- Fixed contact on the rear of a robot that reverses onto a charging dock several times a day.
- A sprung contact in the dock presses on it and carries up to 7 A at 28.4 V. The robot may arrive 30 mm to either side, and 3 mm high or low.
- A second contact of opposite polarity sits 19 mm above or below, centre to centre.
- An insulating holder, made to suit this part's outline, seats it 6.5 mm behind the wall's outer face. The contact face should stand 3.5 mm proud of the wall.
- Held from behind by two M3 × 8 screws through 2.5 mm of holder, at the middle and 25 mm to one side. The supply lead's terminal is screwed on 25 mm to the other side.
- Must not tarnish, and must not catch clothes.
- 800 a year.

Sideways error sets the length: 76 mm gives 30 mm each way, with the rounded ends left over. A height of 10 mm covers the 3 mm up and down, and leaves 9 mm between the two polarities.

Free-cutting brass C360 conducts well and mills and taps cleanly. Nickel under gold keeps the face from tarnishing, so the contact resistance stays low.

The strip is 10 mm thick, from its seat 6.5 mm behind the wall to 3.5 mm in front of it. That depth also holds blind threads: three M3, 6.5 mm deep and 25 mm apart, two for fixing and one for the lead. The tap holes stop at 7.5 mm, so the contact face has no openings. The two fixing screws reach 5.5 mm into the brass. A 0.5 mm chamfer round the front lets the dock's contact ride up and leaves no sharp edge.

The model, in CadQuery:

```python
"""Charging strip: z = 0 is its seat, 6.5 mm behind the wall's outer face, and +z points out of the wall."""

import cadquery as cq

STRIP = (76, 10)
STRIP_T = 10
STRIP_PITCH = 25

strip = (
    cq.Workplane("XY")
    .slot2D(*STRIP)
    .extrude(STRIP_T)
    .faces(">Z")
    .edges()
    .chamfer(0.5)
    .copyWorkplane(cq.Workplane("XY"))
    .rarray(STRIP_PITCH, 1, 3, 1)
    .circle(3 / 2)  # M3
    .cutBlind(6.5)
    .rarray(STRIP_PITCH, 1, 3, 1)
    .circle(2.5 / 2)
    .cutBlind(7.5)
)

result = strip
```
